A transformer's core and coils, up to 800 kg, stand on two brackets, left and right. One part must serve both sides. Sizes count from the middle of the case.

- Below: two rubber pads, 100 x 60 x 10 mm, lie on the floor at ±210 along the depth and 385 out. M12 bolts pass up through them into rubber bushes 20 mm across, which keep vibration from the case.
- The web of the foot below has its inner face 349 out.
- Above: two core clamps, held by M12 bolts 385 out, at 103 in front of the middle and 223 behind it.
- Height: the lowest cable lug hole is 107.5 mm above the clamps' undersides. It must be at least 305 mm above the floor.
- Load: 3,920 N on each bracket. Two separate ribs stop it from leaning.
- Earth: rubber parts the core's frame from the case, so the frame is earthed from the clamps through the left bracket to an M8 stud. This is welded to the inner face of the web, 70 in front of the middle and 50 above the bracket's underside.
- 600 a year.

Cable room sets the height. The lug hole needs 305 mm, of which the pad gives 10 and the clamps 107.5, so the bracket must be at least 187.5 mm high. I make it 190.

It is a channel of 5 mm S235, laser-cut, bent twice and primed. The stud and the top of the upper flange are masked from the primer, because the frame's only earth path runs through them. The web stands right above the web of the foot, and the pads lie just outside both. The weight steps out to them through the lower flange, and the thin floor is only pressed between pads and feet.

The flanges are 66 mm wide, which takes them to the outer edge of the pads, and the 520 mm length ends level with the pads' ends. Nearly all the rubber is thus used.

Two 20 mm holes in the lower flange take the bushes. The upper flange has four 13.5 mm holes, at ±103 and ±223 mm. Each side uses two of them: the core sits behind the middle, and turning the bracket round for the other side swaps front and rear.

The part in CadQuery (millimetres):

```python
"""Base bracket. Channel under the lower clamps; its web stands over the web of the foot. One pattern of holes serves both sides.

y = 0 is the back of the web, 349 out from the middle of the case, and y points outward. z = 0 is the underside, which lies on the pads.
"""

import cadquery as cq

PLATE, PLATE_R = 5, 5  # feet, clamps, brackets and arms
CLEARANCE_HOLE = {6: 8, 8: 9, 10: 11, 12: 13.5}
FOOT_Y = 349
SET_BACK = 60  # core and air inlet lie behind the middle of the case, which leaves the wiring space in front
STACK = 260
MOUNT_X, MOUNT_Y = 210, 385
BUSH_D = 20
BRACKET_H, BRACKET_W, BRACKET_L = 190, 66, 520  # high enough to leave 305 under the lowest lug holes for cables to bend
CLAMP_GAUGE = 32  # holes in the clamps' flanges, from the back of the clamp's web
INSULATION_T = 1
CLAMP_X = STACK / 2 + INSULATION_T
GAUGE_X = CLAMP_X + CLAMP_GAUGE
SIDES = (1, -1)


inside = (
    cq.Workplane("XY", origin=(0, PLATE, PLATE))
    .box(BRACKET_L, BRACKET_W - PLATE, BRACKET_H - 2 * PLATE, centered=(True, False, False))
    .edges("|X and <Y")
    .fillet(PLATE_R)
)
bush_holes = (
    cq.Workplane("XY", origin=(0, MOUNT_Y - FOOT_Y, 0))
    .pushPoints([(side * MOUNT_X, 0) for side in SIDES])
    .circle(BUSH_D / 2)
    .extrude(PLATE)
)
clamp_holes = (
    cq.Workplane("XY", origin=(0, MOUNT_Y - FOOT_Y, BRACKET_H))
    .pushPoints([(end * SET_BACK + side * GAUGE_X, 0) for end in SIDES for side in SIDES])
    .circle(CLEARANCE_HOLE[12] / 2)
    .extrude(-PLATE)
)

bracket = (
    cq.Workplane("XY")
    .box(BRACKET_L, BRACKET_W, BRACKET_H, centered=(True, False, False))
    .edges("|X and <Y")
    .fillet(PLATE_R + PLATE)
    .cut(inside)
    .cut(bush_holes)
    .cut(clamp_holes)
)

result = bracket
```
